- Closes the top of a hollow mast that serves as a suction duct, and holds the upper bearing of a swinging jib.
- Datum: centre of the mast's top face; x rearward, y across, z up. The mast is a 120 mm square tube.
- Bearing unit: bolted against the underside at x = −160. Two M14 bolts at ±72 in x; two 6 mm pins at (−105, −17) and (−215, 17). The 40 mm shaft and its inner ring need a 56 mm opening.
- Bearing load: 10.3 kN horizontally, 21 mm below the seat, forward or to either side.
- Air pipe: stands on top at (8, 25), 42 mm passage.
- Brake: a 70 mm tube stands on top over the bearing, and a 20 mm anchor pin at x = −60. The brake's arm sweeps 94 mm above the datum.
- Transport lock: a vertical 20 mm pin at x = −435.
- 40 a year, outdoors.

The bearing pulls 21 mm below its seat, so it bends the plate as well as stretching it. A flat 6 mm plate 150 mm wide would see 10.3 kN × 24 mm / 900 mm³ = 275 MPa, above the yield of S235. I turn its sides up. At the mast's front face they make it 30 mm high, and the stress falls to about 100 MPa. Over the bearing the sides rise to 44 mm, and near the front end each has a small ear 62 mm high. All of this stays under the sweeping arm.

A sideways pull, 100 mm ahead of the mast, bends the back edgewise at 46 MPa and twists the open section at about 100 MPa.

The back runs on forward as a 60 mm wide tongue with a 21 mm hole for the lock pin, so no bracket has to be added. Laser cutting and two folds make the whole piece. The pin holes are placed with a jig after welding to the mast, in line with the lower bearing.

The part in build123d (millimetres):

```python
"""Head channel. Caps the mast and carries the upper shoulder bearing."""

from build123d import *

SHOULDER_X = -160
FORK_PIN_D = 20
PIN_HOLE = FORK_PIN_D + 1
BEAM = 120
BRACKET_T, BRACKET_R = 6, 8
CHANNEL_W, CHANNEL_FRONT, CHANNEL_REAR = 150, -305, 64
CHANNEL_H, CHANNEL_LOW, CHANNEL_EAR = 44, 30, 62
TONGUE_X, TONGUE_W = -435, 60  # a lock pin holds the inner link to it for transport
SPIGOT_BORE = 42
DUCT_Y = 25
UNIT_BOLTS = 144
UNIT_PIN_D = 6
UNIT_PINS = ((55, 17), (-55, -17))
SHAFT_HOLE = 56
FILTER_X = 8
DOWN = (Align.CENTER, Align.CENTER, Align.MAX)
CLEAR = {3: 3.4, 4: 4.5, 5: 5.5, 6: 6.6, 8: 9, 10: 11, 12: 13.5, 14: 15, 16: 17.5, 20: 21}


def folded_section(points, t, r, plane):
    """Sheet of thickness t to the left of a line of corners, with inside radius r."""
    line = [Vector(*p) for p in points]
    ways = [(b - a).normalized() for a, b in zip(line, line[1:])]
    lefts = [Vector(-w.Y, w.X) for w in ways]
    other = [p + (a + b) * (t / (1 + a.dot(b))) for p, a, b in zip(line, lefts[:1] + lefts, lefts + lefts[-1:])]
    with BuildSketch(plane) as sheet:
        with BuildLine():
            Polyline(*line, *other[::-1], close=True)
        make_face()
        for k in range(1, len(line) - 1):
            outer, inner = (line[k], other[k]) if ways[k - 1].cross(ways[k]).Z > 0 else (other[k], line[k])
            fillet(sheet.vertices().sort_by_distance(inner)[0], r)
            fillet(sheet.vertices().sort_by_distance(outer)[0], r + t)
    return sheet.sketch


def channel_section(width, height, t, r, plane):
    """A U that stands on its back and opens upward."""
    return folded_section([(-width / 2, height), (-width / 2, 0), (width / 2, 0), (width / 2, height)], t, r, plane)


def bore(d, depth, *places):
    """Cuts holes into the piece under way, along -z of each place."""
    with Locations(*places):
        Cylinder(d / 2, depth, align=DOWN, mode=Mode.SUBTRACT)


MAST_UNIT_PINS = [(SHOULDER_X + u, -v) for u, v in UNIT_PINS]


def unit_holes(x, pins):
    """Bolt holes, pin holes and shaft clearance for one bearing unit."""
    with BuildSketch() as holes:
        with Locations((x, 0)):
            Circle(SHAFT_HOLE / 2)
            with GridLocations(UNIT_BOLTS, 0, 2, 1):
                Circle(CLEAR[14] / 2)
        with Locations(*pins):
            Circle(UNIT_PIN_D / 2)
    return holes.sketch


with BuildPart() as channel:
    extrude(channel_section(CHANNEL_W, CHANNEL_EAR, BRACKET_T, BRACKET_R, Plane.YZ.offset(CHANNEL_FRONT)), CHANNEL_REAR - CHANNEL_FRONT, dir=(1, 0, 0))
    with BuildSketch(Plane.XZ):
        Polygon((CHANNEL_FRONT, -1), (CHANNEL_REAR, -1), (CHANNEL_REAR, CHANNEL_LOW / 2), (BEAM / 4, CHANNEL_LOW), (-BEAM / 2, CHANNEL_LOW), (-BEAM, CHANNEL_H), (CHANNEL_FRONT + 26, CHANNEL_H),
                (CHANNEL_FRONT + 20, CHANNEL_EAR), (CHANNEL_FRONT + 10, CHANNEL_EAR), (CHANNEL_FRONT, CHANNEL_LOW / 2), align=None)
    extrude(amount=CHANNEL_W, both=True, mode=Mode.INTERSECT)
    with BuildSketch():
        SlotCenterPoint((CHANNEL_FRONT, 0), (TONGUE_X, 0), TONGUE_W)
        split(bisect_by=Plane.YZ.offset(CHANNEL_FRONT), keep=Keep.BOTTOM)
    extrude(amount=BRACKET_T)
    extrude(unit_holes(SHOULDER_X, MAST_UNIT_PINS), BRACKET_T, mode=Mode.SUBTRACT)
    bore(PIN_HOLE, BRACKET_T, (TONGUE_X, 0, BRACKET_T))
    bore(SPIGOT_BORE, BRACKET_T, (FILTER_X, DUCT_Y, BRACKET_T))

result = channel.part
```
